If the controller fails, something solid has to end the forearm's upward swing. Your part sticks out sideways from the forearm and meets a polyurethane buffer.

The forearm is cast aluminium, with a 60 H7 socket 110 mm deep that ends in a step. Take the socket's mouth as datum. An M12 set screw enters from the side at a depth of 74 mm, and its tip stops 27 mm from the axis. Outward, the buffer spans 184 to 214 mm, and at the stop its face lies 25 mm from the socket's axis. A moving plate passes at 216 mm; don't touch it. It is out of the way when the forearm is lowered.

The elbow drive can push with 9.3 kN m at a radius of 331 mm. Your part must survive that without bending, and must be replaceable without taking the arm apart. One per robot, 300 a year.

The drive's peak gives 9.3 / 0.331 = 28 kN at the buffer, 199 mm outside the socket. That is 5.6 kN m at the mouth, and 265 MPa in a 60 mm round bar. Plain mild steel would yield, so I use 42CrMo4, bought hardened and tempered and turned in that state. Nothing distorts afterwards.

The shank is 59.94 mm and fills the 110 mm socket down to its step, to spread the load in the aluminium. It keeps its full diameter for another 46 mm, then tapers to 50 mm as the bending moment falls. The 50 mm nose suits the buffer's position. It ends 212 mm out, 4 mm clear of the plate.

A groove 13 mm wide and 54 mm in diameter takes the set screw's tip. It lies deep in the socket, away from the highest stress, and works at any angle. With the forearm lowered, loosen the screw, and the dog slides out past the plate.

The part in build123d (millimetres):

```python
"""Forearm dog. The socket's mouth lies at z = -14; outward is toward -z."""

import math
from collections import namedtuple
from build123d import *

REAM_STOCK = 0.3
PIN_PLAY = 0.06
EDGE_BREAK, CHAMFER_OFF = 0.5, 0.8  # on cut edges that a hand meets
Bored = namedtuple("Bored", "at along d depth cored fit lead", defaults=(0, False, 0))
Faced = namedtuple("Faced", "low high along")
Slot = namedtuple("Slot", "at along wide depth")
Rim = namedtuple("Rim", "path level along opening", defaults=(False,))


def polar(r, angle, centre=(0, 0)):
    return centre[0] + r * math.cos(math.radians(angle)), centre[1] + r * math.sin(math.radians(angle))


def level(points, z):
    return [(x, y, z) for x, y in points]


def arcs(path, inset=0.0):
    """An outline runs anticlockwise round circles (x, y, r), hollow where r is negative, on their common tangents.
    A bare radius between two circles is a blend that touches both. Gives start, middle, end and radius of each arc."""
    circles = []
    for k, item in enumerate(path):
        if not isinstance(item, tuple):
            a, b = path[k - 1], path[(k + 1) % len(path)]
            da, db, span = abs(a[2] - item), abs(b[2] - item), math.dist(a[:2], b[:2])
            turn = math.copysign(math.acos((da * da + span * span - db * db) / (2 * da * span)), item)
            item = (*polar(da, math.degrees(math.atan2(b[1] - a[1], b[0] - a[0]) + turn), a), item)
        circles.append(item)
    headings = []
    for a, b in zip(circles, circles[1:] + circles[:1]):
        sine = (a[2] - b[2]) / math.dist(a[:2], b[:2])
        headings.append(math.atan2(b[1] - a[1], b[0] - a[0]) + math.asin(sine if abs(sine) < 1 - 1e-9 else round(sine)))
    found = []
    for (x, y, r), first, last in zip(circles, headings[-1:] + headings, headings):
        sweep = (last - first) % math.tau if r >= 0 else -((first - last) % math.tau)
        found.append((*[(x + (r - inset) * math.sin(t), y - (r - inset) * math.cos(t)) for t in (first, first + sweep / 2, first + sweep)], r - inset))
    return found


def outline(path, z=0.0, inset=0.0):
    if len(path) == 1:
        return Wire([Edge.make_circle(path[0][2] - inset, Plane((*path[0][:2], z)))])
    parts, edges = arcs(path, inset), []
    for (start, middle, end, r), after in zip(parts, parts[1:] + parts[:1]):
        if r:
            edges.append(Edge.make_three_point_arc(*level((start, middle, end), z)))
        if math.dist(end, after[0]) > 1e-4:
            edges.append(Edge.make_line((*end, z), (*after[0], z)))
    return Wire(edges)


def prism(path, z0, z1):
    return Solid.extrude(Face(outline(path, z0)), (0, 0, z1 - z0))


def block(low, high):
    return Solid.make_box(*(abs(b - a) for a, b in zip(low, high)), Plane(tuple(map(min, low, high))))


def spun(profile):
    """A body of revolution about z, from points (r, z)."""
    return Solid.revolve(Face(Wire.make_polygon([(r, 0, z) for r, z in profile])), 360, Axis.Z)


def rim_plane(rim):
    return Plane.ZX if rim.along[1] else Plane.XY


def rim_cutter(rim):
    way, side = sum(rim.along), -1 if rim.opening else 1
    z0, z1, inside, outside = rim.level - way * EDGE_BREAK, rim.level + way * (EDGE_BREAK + CHAMFER_OFF), 2 * side * EDGE_BREAK, -side * CHAMFER_OFF
    if len(rim.path) == 1:
        x, y, r = rim.path[0]
        return Pos(x, y) * spun([(r - inside, z0), (r - outside, z0), (r - outside, z1)])
    slope, wall = (Solid.make_loft([outline(rim.path, z0, a), outline(rim.path, z1, b)], ruled=True) for a, b in ((inside, outside), (2 * outside, 2 * outside)))
    return slope - wall if rim.opening else wall - slope


def cutters(feature):
    """The solids that a machined feature takes away."""
    if isinstance(feature, Rim):
        return [rim_plane(feature) * rim_cutter(feature)]
    if isinstance(feature, Faced):
        return [block(feature.low, feature.high)]
    if isinstance(feature, Slot):
        start, end = map(Vector, feature.at)
        return [Plane(start, x_dir=end - start, z_dir=feature.along) * prism([(x, 0, feature.wide / 2) for x in (0, (end - start).length)], 0, feature.depth)]
    r = feature.d / 2
    if isinstance(feature, Bored):
        mouth = [(r + feature.lead, 0), (r, feature.lead)] if feature.lead else [(r, 0)]
        profile = [(0, 0), *mouth, (r, feature.depth), (0, feature.depth)]
    else:
        major = [(feature.tap / 2, -1), (feature.tap / 2, feature.thread), (r, feature.thread)] if feature.tap else [(r, -1)]
        if feature.reamed:
            r -= REAM_STOCK / 2
            major += [(feature.d / 2, feature.depth - 0.5), (r, feature.depth - 0.5)]
        profile = [(0, -1), *major, (r, feature.depth), (0, feature.depth + 0.6 * r)]
    tool = spun(profile)
    return [tool.moved(Plane(at, z_dir=feature.along).location) for at in feature.at]


def machine(features):
    """Cuts the features from the part that is being built."""
    for feature in features:
        add(cutters(feature), mode=Mode.SUBTRACT)


FORE_DOG_D = 60
FORE_DOG_TIP_D = 50
FORE_DOG_Z, FORE_DOG_CONE = (-226, 96), (-192, -60)
SET_SCREW_Z = 60
DOG_GROOVE_D = 54
DOG_GROOVE_W = 13


def forearm_dog_profile():
    (tip, end), nose, shank, root = FORE_DOG_Z, FORE_DOG_TIP_D / 2, (FORE_DOG_D - PIN_PLAY) / 2, DOG_GROOVE_D / 2
    low, high = SET_SCREW_Z - DOG_GROOVE_W / 2, SET_SCREW_Z + DOG_GROOVE_W / 2
    return [(0, tip), (nose - 1, tip), (nose, tip + 1), (nose, FORE_DOG_CONE[0]), (shank, FORE_DOG_CONE[1]),
            (shank, low), (root, low), (root, high), (shank, high), (shank, end - 1), (shank - 1, end), (0, end)]


profile = forearm_dog_profile()
features = ()

with BuildPart() as piece:
    with BuildSketch(Plane.XZ):
        Polygon(*profile, align=None)
    revolve(axis=Axis.Z)
    machine(features)

result = piece.part
```
